Cross member at the foot of a robot's column. The column's two uprights stand on it, and it hands their load to the deck rails. One per robot, 2,000 a year.

Datum: the beam's middle; y along it, x rearward.

- Uprights: box tube, 25.4 along y and 38.1 along x, on the top face at y=±100.
- Deck rails: 25.4 wide, 38.1 high, butt against the rear face at y=±165. A third like them butts at y=0.
- Side plates, 3 mm thick, run along the rails' outer faces at y=±177.7 and close the beam's ends.
- A plastic panel is fastened from below at y=±45 with 4.2 mm thread-forming screws.
- Each upright brings 300 N down and a moment of 40 N m about the beam's length.
- Everything is welded, then coated.

The uprights stand 65 mm inboard of the rails, so their moment reaches the rails as twist. That calls for a closed section.

Square box tube of 38.1 × 2 mm has a torsion constant of about 94,000 mm⁴. Over the 65 mm, 40 N m turn it by 0.02 degrees, at 40,000 / (2 × 1,303 × 2) = 8 MPa. With one side open, the torsion constant would fall to about 290 mm⁴.

The tube is as deep as the uprights and as high as the rails. All outer faces meet flush. The uprights' front and rear walls, which bring the moment as 40,000 / 36.1 = 1,100 N each, stand over the beam's 3 mm corner radii, and the rails' upper and lower walls meet it there too. The welds along these walls must fill the groove that the radius leaves.

S355 tube is sawn square to 355.4 mm, so that the side plates lie on its ends and the rails at once. Only two holes are needed, 3.3 mm through the lower wall, in which the panel's screws form their own thread.

CAD program (FreeCAD, mm):

```python
"""Foot beam, drawn along x from its end at the brief's y=-177.7; y points forward, and z up from mid-height."""

import FreeCAD as App
import Part
from FreeCAD import Vector

SIDES = (-1, 1)
PILOT = {2.9: 2.3, 4.2: 3.3}  # holes for thread-forming screws
RAIL_Y = 165
DEEP, NARROW, TUBE_WALL, TUBE_R = 38.1, 25.4, 2, 3
POST_X = -186
TIE_X = 135
PAN_SCREWS = [(POST_X, side * 45) for side in SIDES] + [(-70, side * RAIL_Y) for side in SIDES] + [(TIE_X, side * 70) for side in SIDES] + [(40, 0)]
COVER_SCREWS = [(x, side * RAIL_Y) for side in SIDES for x in (-100, 65)] + [(TIE_X, 0)]
RIVET_NUT_D = 6


def rod(d, at, way, length):
    return Part.makeCylinder(d / 2, length, Vector(*at), Vector(*way))


def rounded_bar(length, width, depth, r):
    bar = Part.makeBox(length, width, depth, Vector(0, -width / 2, -depth / 2))
    return bar.makeFillet(r, [e for e in bar.Edges if e.BoundBox.XLength > length / 2])


FOOT_HALF = RAIL_Y + NARROW / 2
DECK_HOLES = [(x, y, -1, PILOT[4.2]) for x, y in PAN_SCREWS] + [(x, y, 1, RIVET_NUT_D) for x, y in COVER_SCREWS]
FOOT_HOLES = [(FOOT_HALF + y, 0, side, d) for x, y, side, d in DECK_HOLES if x == POST_X]
width = DEEP
length = 2 * FOOT_HALF
holes = FOOT_HOLES

outside = rounded_bar(length, width, DEEP, TUBE_R)
inside = rounded_bar(length, width - 2 * TUBE_WALL, DEEP - 2 * TUBE_WALL, TUBE_R - TUBE_WALL)
p = outside.cut(inside)
for x, y, side, d in holes:
    p = p.cut(rod(d, (x, y, 0), (0, 0, side), DEEP))

result = p
Part.show(result)
```
